Joins a turret's fixed toothed ring to its housing and closes the lock cylinder's front. 200 a year. Sizes in mm, rearward from its front seat; angles clockwise from the working station, seen from the front.

- Front: toothed ring on a 2 mm spacer, pilot 204; eight M10 from 22.5° and 10 mm dowels at 45° and 225°, on a 226 circle.
- Inside: lock ring, 203 across, at 7–27 when locked. It must stop after 5 rearward. Behind it: two 8 mm guide pins, 89 out at 67.5° and 247.5°, and an 8 mm rod, 87 out at 22.5°.
- Housing face at 46: bore 150; eight M10 from 0° and 10 mm dowels at 112.5° and 292.5°, on a 178 circle. A 6 mm vent to the sump, 85 out at 234°. Two gallery plugs in 11 mm counterbores: one 88 left and 30 below the axis, one 84 left and 35 above.
- Piston neck: 135, sliding, 49 bar.
- Coolant, 20 bar, 16 above the axis: enters behind, 95 right; leaves in front, 112 right.
- Loads: 26.5 kN forward, 1.84 kN·m.

Tooth position, piston and housing all meet in this ring, so pilot, seats and gland are ground in one holding. It is turned from a rolled 42CrMo4 ring.

The outside is 250 mm. The M10 threads on the 226 circle then keep 6 of steel towards the 204 bore and 7 towards the rim.

The bore's floor, at 27 + 5 = 32, stops the lock ring. It is 14 thick, and low-head screws sink 6.5 into it, clear of the lock ring.

A seal groove of 4.8 and a guide band groove of 6.2 would leave only 3 of those 14 for the lands around them. A gland therefore runs 10 further into the housing, centres the ring there and carries its own O-ring. The hole is 135.4, so the neck touches only seal and band.

A plugged cross drilling joins the two offset coolant ways. The guide pins' holes are 8.5, so the teeth set the angle.

CAD program (CadQuery, mm):

```python
"""Cylinder ring. Origin: the middle of its front seat; z runs rearward, x towards the working station, y down.

Sizes ending in _Y run rearward from the tool disc's front face, which lies 134 ahead of that seat.
REAR, FRONT, UP and DOWN are named for the turret's axes: on this ring they point down, up, rearward and forward."""

import math

import cadquery as cq

FIT = 0.03
PRESS = 0.02
DOWEL_L = {6: 20, 8: 20, 10: 24}
PITCH = {3: 0.5, 4: 0.7, 5: 0.8, 6: 1, 8: 1.25, 10: 1.5, 12: 1.75}
CLEAR = {3: 3.4, 4: 4.5, 5: 5.5, 6: 6.6, 8: 9, 10: 11}
SINK = {5: 9.5, 6: 11, 8: 14, 10: 17}
GROOVE_DEEP = 3
GROOVE_WIDE = 4.8
FACE_DEEP = 1.5
FACE_WIDE = 3
RIGHT = (1, 0, 0)
REAR = (0, 1, 0)
FRONT = (0, -1, 0)
UP = (0, 0, 1)
DOWN = (0, 0, -1)
COOLANT_D, COOLANT_OFF, COOLANT_R = 6, 16, 112
NECK_D = 250
FITTING_Y = 132
HOUSING_Y = 180
FITTING_T = 2
FITTING_SEAL_D = 212
CYLINDER_Y = FITTING_Y + FITTING_T
TOOTH_ROOT = 2.5
TEETH_OD = 204
MESH_Y = 138.5
STROKE = 5
LOCK_T = 20
LOCK_Y = MESH_Y + TOOTH_ROOT
STOP_Y = LOCK_Y + LOCK_T + STROKE
BORE_D = 150
PISTON_NECK = 135
GLAND_L = 10
BAND_W, BAND_T, BAND_PLAY, PISTON_PLAY = 6, 1.5, 0.16, 0.4  # the piston floats in two PTFE guide bands while the teeth centre it, and touches no metal
BAND_GROOVE = (BAND_T + BAND_PLAY / 2, BAND_W + 0.2)
NECK_BAND_Y = 178.5
FIXED_PCD = 226
CYLINDER_PCD = 178
COOLANT_FEED_X = 95
COOLANT_CROSS_Y = 171
NECK_SEAL_Y = 171
VENT_D, VENT_R, VENT_ANGLE, DRAIN_Y, LOW_HEAD = 6, 85, 234, 161, 6  # the coupling breathes into the sump, above the oil; it has a drain plug
FACE_SEAL, NECK_CROSS_L, NECK_DRAIN_L = (12, FACE_DEEP), NECK_D / 2 - COOLANT_FEED_X + 4, (NECK_D - TEETH_OD) / 2 + 1
JOINT_SEAL_R, JOINT_SEAL_DIP, JOINT_SEAL_BEND = 97, 8.8, 7  # the O-ring on the housing's nose, and how it passes the drillings
NECK_HOLE_Y, NECK_TAP = 166, (8, 13)
FIXED_TAP = (10, 18)
NECK_PLUG = (8, 12)
GUIDE_PIN_WAY = 8.5
PLUG_PITCH = 1
CLAMP_WAY, RELEASE_WAY = (-88, 227.5, -30), (-84, 193, 35)  # galleries: x, y of the cylinder's inlet, z
ROD_D = 8
ROD_R = 87
ROD_ANGLE = 22.5
ROD_SEAL = (14, 4)
ROD_WAY = ROD_D + 1.5


def spot(at, out):
    """A place on a face, its z pointing out of the metal."""
    return cq.Location(cq.Plane(at, None, out))


def circle(pcd, count, start=0, z=0, out=DOWN):
    """Places on a bolt circle of a round piece; DOWN is its front."""
    return [cq.Location((0, 0, 0), (0, 0, 1), start + 360 * k / count) * spot((pcd / 2, 0, z), out) for k in range(count)]


FIXED_BOLTS, FIXED_DOWELS = (FIXED_PCD, 8, 22.5), (FIXED_PCD, 2, 45)
CYLINDER_BOLTS, CYLINDER_DOWELS, GUIDE_PINS = (CYLINDER_PCD, 8, 0), (CYLINDER_PCD, 2, 112.5), (CYLINDER_PCD, 2, 67.5)
ROD_HOLE = (2 * ROD_R, 1, ROD_ANGLE)
VENT_HOLE = (2 * VENT_R, 1, VENT_ANGLE)
NECK_EYE, NECK_CROSS = spot((0, -NECK_D / 2, NECK_HOLE_Y - CYLINDER_Y), FRONT), spot((NECK_D / 2, -COOLANT_OFF, COOLANT_CROSS_Y - CYLINDER_Y), RIGHT)  # on the cylinder ring
NECK_DRAIN = spot((0, NECK_D / 2, DRAIN_Y - CYLINDER_Y), REAR)
NECK_INLET, NECK_OUTLET = spot((COOLANT_FEED_X, -COOLANT_OFF, HOUSING_Y - CYLINDER_Y), UP), spot((COOLANT_R, -COOLANT_OFF, 0), DOWN)


def turned(*rows):
    """Revolves a closed half section of (diameter, z) about z; a third number chamfers that corner."""
    at, edges, points = [cq.Vector(row[0] / 2, row[1]) for row in rows], [sum(row[2:]) for row in rows], []
    for k, edge in enumerate(edges):
        points += [at[k] + (at[n % len(at)] - at[k]).normalized() * edge for n in (k - 1, k + 1)] if edge > 0 else [at[k]]
    return cq.Workplane("XZ").polyline([(p.x, p.y) for p in points]).close().revolve(360, (0, 0, 0), (0, 1, 0))


def seal_groove(d, z, way, deep=GROOVE_DEEP, wide=GROOVE_WIDE):
    """An O-ring's groove in a bore (way 1) or on a shaft (-1)."""
    floor, mouth = d + 2 * way * deep, d - way
    return turned((mouth, z - wide / 2), (floor, z - wide / 2), (floor, z + wide / 2), (mouth, z + wide / 2))


def placed(places, tool):
    """Copies of a tool at all the places."""
    return cq.Compound.makeCompound([tool.val().moved(place) for place in places])


def drill(places, *steps, point=True):
    """Stepped holes of (diameter, depth); the last step ends in the drill's point."""
    rows, top = [(0, 0)], 0
    for d, depth in steps:
        rows, top = rows + [(d, -top), (d, -depth)], depth
    return placed(places, turned(*rows, (0, -top - 0.3 * steps[-1][0] * point)))


def bore(places, *steps):
    return drill(places, *steps, point=False)


def tap(places, d, depth):
    return drill(places, (d, depth), (round(d - PITCH[d] + 0.01, 1), depth + 3 * PITCH[d]))


def dowel_holes(places, d, under=PRESS):
    return drill(places, (d - under, DOWEL_L[d] / 2 + 0.5))


def counterbore(places, d, sink, depth):
    return placed(places, turned((0, 0), (SINK[d], 0), (SINK[d], -sink), (CLEAR[d], -sink), (CLEAR[d], -depth), (0, -depth)))


def nose_sealed_face(side):
    """What the O-ring behind the cylinder ring runs round: screws, pins and signal rod, but not the coolant way and the gallery plugs.

    It is grown by side, and as deep as the O-ring's groove."""
    reach, gap = JOINT_SEAL_R - JOINT_SEAL_BEND, JOINT_SEAL_DIP + JOINT_SEAL_BEND
    dip_r = JOINT_SEAL_DIP - side
    dips = [cq.Vector(x, y) for x, y in ((COOLANT_FEED_X, -COOLANT_OFF), *[(x, -z) for x, _, z in (CLAMP_WAY, RELEASE_WAY)])]
    points = []  # for each dip: off the rim, into the dip, out of the dip, back on the rim
    for dip in dips:
        angle = math.atan2(dip.y, dip.x)
        spread = math.acos((reach**2 + dip.Length**2 - gap**2) / (2 * reach * dip.Length))
        before, after = [cq.Vector(reach * math.cos(a), reach * math.sin(a)) for a in (angle - spread, angle + spread)]
        rim = (JOINT_SEAL_R + side) / reach
        points += [before * rim, dip + (before - dip) * (dip_r / gap), dip + (after - dip) * (dip_r / gap), after * rim]
    bottom = dips[0] * (1 - dip_r / dips[0].Length)
    loop = (
        cq.Workplane("XY", origin=(0, 0, HOUSING_Y - CYLINDER_Y))
        .moveTo(points[1].x, points[1].y)
        .threePointArc((bottom.x, bottom.y), (points[2].x, points[2].y))
    )
    for p in points[3:] + points[:2]:
        loop = loop.tangentArcPoint((p.x, p.y), relative=False)
    return loop.close().extrude(-FACE_DEEP)


t, floor, cross = HOUSING_Y - CYLINDER_Y, STOP_Y - CYLINDER_Y, COOLANT_CROSS_Y - CYLINDER_Y
gland, hole = BORE_D - FIT, PISTON_NECK + PISTON_PLAY
ring = (
    turned((TEETH_OD, FACE_DEEP, 0.5), (FITTING_SEAL_D, FACE_DEEP), (FITTING_SEAL_D, 0), (NECK_D, 0, 0.5), (NECK_D, t, 1.5), (gland, t), (gland, t + GLAND_L, 1),
           (hole, t + GLAND_L, 1), (hole, floor), (TEETH_OD, floor))
    .cut(seal_groove(PISTON_NECK, NECK_SEAL_Y - CYLINDER_Y, 1))
    .cut(seal_groove(PISTON_NECK, NECK_BAND_Y - CYLINDER_Y, 1, *BAND_GROOVE))
    .cut(seal_groove(BORE_D, t + GLAND_L / 2, -1))
    .cut(nose_sealed_face(FACE_WIDE / 2).cut(nose_sealed_face(-FACE_WIDE / 2)))
    .cut(tap(circle(*FIXED_BOLTS), *FIXED_TAP))
    .cut(dowel_holes(circle(*FIXED_DOWELS), 10))
    .cut(counterbore(circle(*CYLINDER_BOLTS, floor), 10, LOW_HEAD + 0.5, t - floor))
    .cut(bore(circle(*CYLINDER_DOWELS, floor), (10 + FIT, t - floor)))
    .cut(bore(circle(*GUIDE_PINS, floor), (GUIDE_PIN_WAY, t - floor)))
    .cut(bore(circle(*ROD_HOLE, t, UP), ROD_SEAL, (ROD_WAY, t - floor)))
    .cut(bore(circle(*VENT_HOLE, floor), (VENT_D, t - floor)))
    .cut(drill([NECK_DRAIN], NECK_PLUG, (NECK_PLUG[0] - PLUG_PITCH, NECK_DRAIN_L)))
    .cut(tap([NECK_EYE], *NECK_TAP))
    .cut(drill([NECK_OUTLET], FACE_SEAL, (COOLANT_D, cross)))  # coolant way
    .cut(drill([NECK_INLET], FACE_SEAL, (COOLANT_D, t - cross)))
    .cut(drill([NECK_CROSS], NECK_PLUG, (NECK_PLUG[0] - PLUG_PITCH, NECK_CROSS_L)))
)

result = ring
```
